Inner section of a drone's arm, between the centre frame and a folding joint. Datum: its inner end; distances run outward along the axis.

- Two clamp saddles, 12 mm wide with a 40 mm bore, grip it at 8 and 71 mm. A 3 mm pin in the second one, from below, keeps it from turning and pulling out.
- The joint's socket has a 40.1 mm bore and takes the tube from 260 to 315 mm. A second 3 mm pin, from below at 301 mm, lines it up.
- A rotor 843 mm out lifts up to 175 N. Its tip should not rise by more than 15 mm.
- Two 4.2 mm leads and one of 3.4 mm run inside, in a 14 mm sleeve near the joint.
- Outdoors, with steady vibration.
- 1,200 a year.

The saddles fix the outside at 40 mm, so the wall is the main choice. At the outer edge of the clamp, 77 mm from the end, the moment is 175 x 0.766 = 134 N m. With a 1.5 mm wall the section modulus is 1,683 mm³ and the stress 80 MPa. At the edge of the pin hole it may reach three times that, about 240 MPa, still half of what 7075 yields at. If the rest of the arm has the same section, its tip rises 11 mm.

The piece is drawn tube, sawn to 315 mm, drilled and anodised. The 37 mm bore leaves ample room for the leads.

Both pin holes go through the lower wall only. The one in the socket is 3.0 mm, for a tight fit that sets the rotor upright. The one in the clamp is 3.2 mm, so that the tube drops easily over the pin, which already stands in the lower half of the clamp. Until the clamp is tight, this play lets the tube turn by 0.3° each way.

The part in FreeCAD (millimetres):

```python
"""Inner tube."""

import FreeCAD as App
import Part
from FreeCAD import Vector

FOLD_AT = 400
TUBE_D, TUBE_WALL, TUBE_START = 40, 1.5, 77
SOCKET_LENGTH = 63
SOCKET_SEAT = 55
CLOCK_D = 3
CLOCK_X = (-22, 31)
ROOT_PIN_PLAY = 0.2
CLAMP_AT = (85, 148)
INNER_LENGTH = FOLD_AT - SOCKET_LENGTH + SOCKET_SEAT - TUBE_START
X = Vector(1, 0, 0)
Z = Vector(0, 0, 1)
INNER_PINS = [(CLAMP_AT[1] - TUBE_START, CLOCK_D + ROOT_PIN_PLAY), (FOLD_AT + CLOCK_X[0] - TUBE_START, CLOCK_D)]


def tube(d, wall, length, way=Z):
    outer = Part.makeCylinder(d / 2, length, Vector(0, 0, 0), way)
    bore = Part.makeCylinder(d / 2 - wall, length, Vector(0, 0, 0), way)
    return outer.cut(bore)


part = tube(TUBE_D, TUBE_WALL, INNER_LENGTH, X)
for x, d in INNER_PINS:
    part = part.cut(Part.makeCylinder(d / 2, TUBE_D, Vector(x, 0, 0), -Z))

result = part
Part.show(result)
```
